A reagent pump measures each dose by how far its piston travels in this part. Heights count from the face of the valve block below.
- Piston: PTFE, with a thin sealing lip 20.08 mm across when free. The lip works between 6.9 and 41.6 mm, and goes in from an open end at assembly.
- Below: a 20×2 O-ring in a groove 1.2 mm deep. It must be squeezed to 1.6 mm.
- Round and above: a rigid sleeve of 24.3 mm bore, with a shoulder at 46.4 mm that takes the upward thrust.
- A dose of 10 mL must repeat within 0.1 mL.
- The user looks through a window for air in the liquid.
- 0.5 bar in use, 2.4 bar if the motor stalls.
- Water, ethanol, salt solutions, dilute acids and bases; no hydrofluoric acid or hot strong alkali.
- Output: 3,000 pumps a year, one in each.

The dose is bore area times travel, so the bore must be rigid, uniform and smooth for the lip. Borosilicate glass gives that, shows air bubbles and resists these reagents. It starts as drawn tube, which is annealed, ground to length and honed to 20 mm.

The length is 46 mm. Against the shoulder at 46.4 mm, that leaves 0.4 mm above the block, and with the 1.2 mm groove the O-ring is squeezed to 1.6 mm. The ends are ground square for this reason.

Each end opens to 20.8 mm over 1.5 mm, about 15°. A sharp edge would shave the 20.08 mm lip as it goes in. The full bore runs from 1.9 to 44.9 mm, so the lip never reaches a lead-in while working.

The outside is 24 mm, with 0.15 mm a side in the sleeve. At the mouths the wall is thinnest, 1.6 mm: 0.24 × 10.4 / 1.6 = 1.6 MPa at stall, low for this glass.

CAD program (build123d, mm):

```python
"""Cylinder. A honed bore, with a 15 degree lead-in for the piston at each end.

z = 0 is the glass's lower end, 0.4 mm above the face of the valve block.
"""

from build123d import *

BORE = 20
GLASS_WALL = 2
GLASS_L = 46
MOUTH_D = 20.8
MOUTH_L = 1.5
GLASS_BORE = [(MOUTH_D / 2, 0), (BORE / 2, MOUTH_L), (BORE / 2, GLASS_L - MOUTH_L), (MOUTH_D / 2, GLASS_L)]


def turned(*profile):
    """A solid of revolution about z."""
    with BuildPart() as p:
        with BuildSketch(Plane.XZ):
            Polygon(*profile, align=None)
        revolve(axis=Axis.Z)
    return p.part


result = turned(*GLASS_BORE, (BORE / 2 + GLASS_WALL, GLASS_L), (BORE / 2 + GLASS_WALL, 0))
```
